- Steadies the top edge of an upright plate full of electrical controls, under a welded steel rail.
- Datum: the line where the plate's front face would meet the rail's underside.
- In the plate: an M4 thread 30 mm below the datum.
- In the rail's underside: an M5 thread 22 mm in front of the datum. The rail is painted.
- The welded rail may sit up to 3 mm too high or too low.
- Load: 60 N level, to or from the plate, when the machine is rolled over a bump. The plate's weight rests elsewhere.
- The joint must conduct, as the plate is bare zinc-coated steel. Dry cabinet.
- Two for each machine, 40 a year.

Two faces at a right angle, each with one screw, call for a small bent bracket. It is cut from the same sort of zinc-coated sheet as the plate, so it needs no paint and its contact with the plate stays metallic. The rail is painted, which leaves only the M5 screw to conduct there: the paint must come off under the angle, round the M5 thread, before the angle is screwed on.

The leg on the plate is 42 mm long and the one under the rail 34 mm, which leaves 12 mm of metal beyond each screw's centre line. The upright leg has a slot 4.5 mm wide with 6 mm of travel, so the M4 screw can sit 3 mm up or down and take up the rail's error. The M5 hole is plain, 5.5 mm.

The weak place is the leg under the rail, at its screw hole. With 60 N at the slot's lower end, 32 mm below the middle of that leg, a strip 30 mm wide less the hole and 2 mm thick sees 60 × 32 / 16.3 mm³ = 118 MPa. The steel bears that without a rib.

CAD program (FreeCAD, mm):

```python
"""Backplate angle, lying on its upright leg: z = 0 is the face on the plate, z runs forward and y up; the brief's datum is the line y = 21, z = 0."""

import math
import FreeCAD as App
import Part
from FreeCAD import Vector

CLEAR = {2.5: 2.9, 3: 3.4, 4: 4.5, 5: 5.5, 6: 6.6, 8: 9}
BOARD_FIXING = 22
BOARD_ANGLE, ANGLE_SCREW, ANGLE_SLOT = dict(length=30, width=42, depth=34, t=2), 30, 6  # its slot takes up the error of the welded frame


def tray(length, width, depth, t):
    """A floor with one upright flange at +y; the bend has an inner radius of t."""
    x, y = -length / 2, width / 2
    bend_y, bend_z = y - 2 * t, 2 * t
    c = math.cos(math.radians(45))

    def point(y, z):
        return Vector(x, y, z)

    def bend(r):
        return Part.Arc(
            point(bend_y, bend_z - r),
            point(bend_y + r * c, bend_z - r * c),
            point(bend_y + r, bend_z),
        ).toShape()

    section = Part.Wire([
        Part.makeLine(point(-y, 0), point(bend_y, 0)),
        bend(2 * t),
        Part.makeLine(point(y, bend_z), point(y, depth)),
        Part.makeLine(point(y, depth), point(y - t, depth)),
        Part.makeLine(point(y - t, depth), point(y - t, bend_z)),
        bend(t),
        Part.makeLine(point(bend_y, t), point(-y, t)),
        Part.makeLine(point(-y, t), point(-y, 0)),
    ])
    return Part.Face(section).extrude(Vector(length, 0, 0))


def slot(length, d, y, t):
    """A slot along y through the floor, its length taken between the end centres."""
    r = d / 2
    y0, y1 = y - length / 2, y + length / 2
    outline = Part.Wire([
        Part.makeLine(Vector(r, y0, 0), Vector(r, y1, 0)),
        Part.Arc(Vector(r, y1, 0), Vector(0, y1 + r, 0), Vector(-r, y1, 0)).toShape(),
        Part.makeLine(Vector(-r, y1, 0), Vector(-r, y0, 0)),
        Part.Arc(Vector(-r, y0, 0), Vector(0, y0 - r, 0), Vector(r, y0, 0)).toShape(),
    ])
    return Part.Face(outline).extrude(Vector(0, 0, t))


angle = tray(**BOARD_ANGLE)
angle = angle.cut(slot(ANGLE_SLOT, CLEAR[4], BOARD_ANGLE["width"] / 2 - ANGLE_SCREW, BOARD_ANGLE["t"]))
angle = angle.cut(Part.makeCylinder(CLEAR[5] / 2, BOARD_ANGLE["width"], Vector(0, 0, BOARD_FIXING), Vector(0, 1, 0)))

result = angle
Part.show(result)
```
